Keep a servo motor's front bearing from moving backward in its aluminium seat, also when the seat has warmed and lost its grip.

z = 0 is the floor of a round recess, 50 across, behind the seat. The bearing's outer ring, 35 outside and about 29.2 inside, stands 0.25 proud of that floor; a narrow bearing may stand 0.12 lower. The seals and the inner ring turn or flex, and must not be touched. A 20 mm shaft shoulder turns in the middle.

Four M2.5 threads lie at radius 21, every 90°. Potted windings begin at z = 3.15 and cover the screws' radius, and a button head is 1.4 high.

The shaft pushes back with 68 N at most. 50,000 a year.

A flat ring under four screws is enough, and at this volume it is pierced and blanked in one progressive die. 304 needs no plating inside the motor.

The height decides the thickness. From the recess floor, 0.25 mm of bearing, 1.2 mm of ring and a 1.4 mm head make 2.85 mm, which leaves 0.3 mm to the windings. A 1.5 mm sheet would use all of that gap.

The bore is 31 mm. It overlaps the 35 mm outer ring by 2 mm all round and stays 0.9 mm in radius outside that ring's inner edge, so seals and inner ring run free.

The ring meets the bearing before the floor, even with a bearing 0.12 mm narrow, and bends slightly between screws and bearing. That keeps a spring load on the outer ring. The outside is 49 mm, loose in the recess; the screws locate it through 2.9 mm holes.

CAD program (OpenSCAD, mm):

```openscad
// Bearing retainer; z = 0 is its underside, which lies on the bearing, 0.25 above the recess floor.

$fn = 96;

CLEAR_2_5 = 2.9;
RETAINER_D = 49;
RETAINER_BORE = 31;
RETAINER_T = 1.2;
RETAINER_SCREW_R = 21;

eps = 0.01;

module ring(outside, inside) {
    difference() {
        circle(d = outside);
        circle(d = inside);
    }
}

difference() {
    linear_extrude(RETAINER_T) ring(RETAINER_D, RETAINER_BORE);
    for (k = [0:3])
        rotate([0, 0, 45 + 90 * k])
            translate([RETAINER_SCREW_R, 0, -eps])
                cylinder(d = CLEAR_2_5, h = RETAINER_T + 2 * eps);
}
```
